Two 5 mm shafts, end to end, must behave as one: a pinion below and a gearhead's output above. The pinion has only one bearing of its own, so the joint must be stiff in bending and free of play.

With zero at the top face of that bearing:
- the pinion's shaft, 5.004 mm, reaches 5.3 mm up
- the gearhead's shaft, 5.00 mm, comes down to 5.7 mm
- both have a flat 2 mm from the axis, facing the same way
- the gearhead's case begins at 11.3 mm
- the bearing's inner ring is 7.6 mm outside; its outer ring, 8 mm inside, stands still
- up to 4.3 mm the joint turns in a 13 mm bore, and above that passes a 14 mm one

It carries 0.6 N m of torque and 1.2 N m of bending. The gearhead must not be loaded endwise during fitting. 400 a year.

A flexible coupling would let the pinion tilt, so this is a plain rigid sleeve of C45, turned, with both seats reamed in one chucking so that they share an axis.

The two ends are held differently. The pinion's end is bored 4.99 mm and pressed on, 0.014 mm tight. Pressing the gearhead's end would push on its bearings, so that bore is 5.02 mm and bonded. The bond covers about 63 mm² beside the flat; 0.6 N m at 2.5 mm radius is 240 N, or 3.8 MPa of shear. An M3 set screw on each flat backs up both joints.

The outside is 10.4 mm. That hides a 3 mm long set screw standing on a flat 2 mm from the axis, and clears the 13 mm bore by 1.3 mm all round. The length of 11 mm stops 0.3 mm short of the gearhead. At the bottom a 6.6 mm nose touches only the bearing's inner ring, and the rest is relieved by 0.3 mm.

CAD program (build123d, mm):

```python
"""Coupling. Its nose is pressed home against the bearing's inner ring."""

from build123d import *

EDGE = 0.3  # lead-ins and broken edges
RUN = 0.3
SHAFT_D = 5
COUPLING_D = 10.4
COUPLING_L = 11
COUPLING_SCREW_HS = (3.1, 8.3)
COUPLING_NOSE_D = 6.6
PRESS_BORE, BOND_BORE = 4.99, 5.02
UP = (Align.CENTER, Align.CENTER, Align.MIN)
DOWN = (Align.CENTER, Align.CENTER, Align.MAX)
CUT = Mode.SUBTRACT


def outward(angle, radius, z, side=0):
    """A place on an upright wall, with its z pointing out along the angle."""
    return Rot(0, 0, angle) * Location(Plane((radius, side, z), (0, 1, 0), (1, 0, 0)))


with BuildPart() as part:
    with Locations((0, 0, RUN)):
        Cylinder(COUPLING_D / 2, COUPLING_L - RUN, align=UP)
    chamfer(part.edges().filter_by(GeomType.CIRCLE), EDGE)
    Cylinder(COUPLING_NOSE_D / 2, RUN, align=UP)
    Hole(PRESS_BORE / 2)
    with Locations((0, 0, COUPLING_L)):
        Cylinder(BOND_BORE / 2, COUPLING_L / 2, align=DOWN, mode=CUT)
    with Locations(Pos(0, 0, 0), Pos(0, 0, COUPLING_L) * Rot(180, 0, 0)):
        Cone(SHAFT_D / 2 + EDGE, 0, SHAFT_D / 2 + EDGE, align=UP, mode=CUT)
    with Locations(*[outward(0, 0, h) for h in COUPLING_SCREW_HS]):
        Cylinder(3 / 2, COUPLING_D, align=UP, mode=CUT)

result = part.part
```
